Under a camera head's pan axis hangs a frame on two level rods. Design the plate between them. Datum: the pan axis and the plate's underside; x runs along the rods, y to the back.

- Above: a gear hub, 45.96 across. Three M4 screws go up through it into the shaft, on a 22 mm circle starting at +x. A 4 mm dowel stands 4 out of the hub at x = 18. As the head pans, a motor's pinion passes 2 mm over the plate, from 36.5 to 58.5 off the axis.
- Centre: an M8 bolt from below, with a 16 mm washer.
- Below: two rod clamps, 80 long across the rods and 20 wide, centred at x = ±52.5, with M4 threads at y = ±15.
- Behind the rods: an M8 cable socket at (−69, 47) for a 3 mm panel, plug from below, keyed by a flat toward the back. A cable clip takes an M3 screw at (−48, 43).

It passes on 85 N of weight and 11 N·m of tipping along x. Keep it light. 150 a year.

A flat milled plate of 6061 does this, 125 × 60 × 8 mm, just long enough to cover both clamps.

The hub sits in a recess 46 mm wide and 1 deep, which centres it, while the dowel fixes the angle. The M4 heads below are sunk 4.5 mm, because the bolt's washer overlaps them and must lie flat. The clamp screws go in from above, sunk alike, because their heads are 4 mm high and the pinion passes 2 mm over the plate.

Between hub and clamps I mill a pocket on each side from below, 16 × 50 and 5.5 deep. That leaves a 2.5 mm skin with 5 mm ribs at the edges. Tipping pushes each clamp with 11 / 0.105 = 105 N; with half the weight, the pocketed section sees about 28 MPa.

The cable socket needs a 3 mm panel outside the rods. I extend one back corner as an ear of that thickness, in one piece with the plate, and cut a D-shaped hole so that the socket cannot turn. The clip's M3 thread is in the same ear.

CAD program (build123d, mm):

```python
"""Pan plate."""

import math
from build123d import *

CLEAR = {2: 2.4, 3: 3.4, 4: 4.5, 5: 5.5, 6: 6.6, 8: 8.5}
POINT = 140  # drill point
EDGE = 0.5
LOOSE = 0.2
SLIP = 0.05
SPARE_HOLE = 6
CLAMP_T = 20
FIXING_PITCH = 30
PLATE_W, PLATE_T, PLATE_R = 60, 8, 2
PAN_SPAN = 105
FIXING_BORE, FIXING_SINK = 8, 4.5
HUB_SEAT = 1
PLATE_POCKET_X, PLATE_POCKET_W, PLATE_POCKET_DEEP = (24, 40), 50, 5.5
WHEEL_HUB = 46
WHEEL_PCD = 22
WHEEL_PIN = 4
WHEEL_PIN_R = 18
SOCKET_PANEL = 3
SOCKET_FLAT, SOCKET_HOLE_R = 0.5, 2.2  # a flat on each socket's thread keys it in a D-shaped hole
M8_THREAD = 10
EAR_W = 15
PAN_EAR_X, PAN_EAR_END = -69, -41  # the socket's middle on the ear, and the ear's right end
COIL_Y = 47
PAN_CLIP_AT = (-48, 43)
POCKET_R = 5.5
DOWN = Align.CENTER, Align.CENTER, Align.MAX


def at(origin, z=(0, 0, 1), x=None):
    """A place whose z points out of the face that it lies on; only the socket's points down through its panel."""
    return Location(Plane(origin, x_dir=x, z_dir=z))


def polar(radius, angle, z=0):
    return Vector(radius * math.cos(math.radians(angle)), radius * math.sin(math.radians(angle)), z)


def circle_of(pcd, count, z, start=0, way=1):
    return [at(polar(pcd / 2, start + 360 * k / count, z), (0, 0, way)) for k in range(count)]


def point_length(d):
    return d / 2 / math.tan(math.radians(POINT / 2))


def drill(places, d, depth, point=False):
    with Locations(*places):
        Cylinder(d / 2, depth, align=DOWN, mode=Mode.SUBTRACT)
        if point:
            with Locations((0, 0, -depth)):
                Cone(0, d / 2, point_length(d), align=DOWN, mode=Mode.SUBTRACT)


def rounded(corners, plane=Plane.XY):
    """An outline through (x, y[, radius]) corners."""
    with BuildSketch(plane) as outline:
        with BuildLine():
            Polyline(*[corner[:2] for corner in corners], close=True)
        make_face()
        for x, y, *radius in corners:
            if radius:
                fillet(outline.vertices().sort_by_distance((x, y, 0))[0], radius[0])
    face = outline.sketch.face()
    return face if face.normal_at().dot(plane.z_dir) > 0 else -face


def rectangle(xs, ys, radius, plane=Plane.XY):
    return rounded([(xs[i], ys[j], radius) for i, j in ((0, 0), (1, 0), (1, 1), (0, 1))], plane)


def both(size):
    return -size / 2, size / 2


def break_edges(builder, axis=Axis.Z, ends=(0, -1)):
    """Chamfers the outer edges of the lowest and the highest face."""
    levels = builder.faces().filter_by(axis).group_by(axis)
    chamfer([edge for end in ends for face in levels[end] for edge in face.outer_wire().edges()], EDGE)


def socket_hole(thread):
    """The D-shaped hole of a panel socket, its flat toward -y as drawn; PAN_OUTLET turns it over, so in the plate the flat faces +y."""
    with BuildSketch() as hole:
        Circle((thread + LOOSE) / 2)
        with Locations((0, SOCKET_FLAT - (thread + LOOSE) / 2)):
            Rectangle(thread, thread, align=(Align.CENTER, Align.MAX), mode=Mode.SUBTRACT)
        fillet(hole.edges().filter_by(GeomType.LINE).vertices(), SOCKET_HOLE_R)
    return hole.sketch.face()


def fixing_places(span):
    return [at((x, y, PLATE_T)) for x in both(span) for y in both(FIXING_PITCH)]


def plate_outline(span):
    return rectangle(both(span + CLAMP_T), both(PLATE_W), PLATE_R)


PLATE_MIDDLE = [at((0, 0, PLATE_T))]
PAN_SPARES = [at((x, 0, PLATE_T)) for x in both(PAN_SPAN)]
PAN_SCREW_HOLES = circle_of(WHEEL_PCD, 3, 0, way=-1)
PAN_PIN_HOLE = [at((WHEEL_PIN_R, 0, PLATE_T - HUB_SEAT))]
PAN_OUTLET = at((PAN_EAR_X, COIL_Y, SOCKET_PANEL), (0, 0, -1), (1, 0, 0))
PAN_CLIP_TAP = [at((*PAN_CLIP_AT, SOCKET_PANEL), x=(0, -1, 0))]


def pan_plate_outline():
    (left, right), (front, back), tip = both(PAN_SPAN + CLAMP_T), both(PLATE_W), PAN_EAR_X - EAR_W / 2
    near, far = (COIL_Y + y for y in both(EAR_W))
    ear = [(PAN_EAR_END, back, 6.5), (PAN_EAR_END, far, 7), (tip, far, 7), (tip, near, 7), (left, near, 6.5)]
    return rounded([(left, front, PLATE_R), (right, front, PLATE_R), (right, back, PLATE_R), *ear])


def plate_pockets():
    return [rectangle(xs, both(PLATE_POCKET_W), POCKET_R) for xs in (PLATE_POCKET_X, [-x for x in PLATE_POCKET_X[::-1]])]


with BuildPart() as plate:
    extrude(plate_outline(PAN_SPAN), amount=PLATE_T)
    extrude(pan_plate_outline(), amount=SOCKET_PANEL)
    break_edges(plate)
    extrude(plate_pockets(), amount=PLATE_POCKET_DEEP, mode=Mode.SUBTRACT)
    drill(fixing_places(PAN_SPAN), CLEAR[4], PLATE_T)
    drill(fixing_places(PAN_SPAN), FIXING_BORE, FIXING_SINK)
    drill(PAN_SPARES, SPARE_HOLE, PLATE_T)
    drill(PLATE_MIDDLE, WHEEL_HUB, HUB_SEAT)
    drill(PLATE_MIDDLE, CLEAR[8], PLATE_T)
    drill(PAN_SCREW_HOLES, CLEAR[4], PLATE_T)
    drill(PAN_SCREW_HOLES, FIXING_BORE, FIXING_SINK)
    drill(PAN_PIN_HOLE, WHEEL_PIN + SLIP, PLATE_T)
    extrude(PAN_OUTLET * socket_hole(M8_THREAD), amount=SOCKET_PANEL, mode=Mode.SUBTRACT)
    drill(PAN_CLIP_TAP, 3, SOCKET_PANEL)

result = plate.part
```
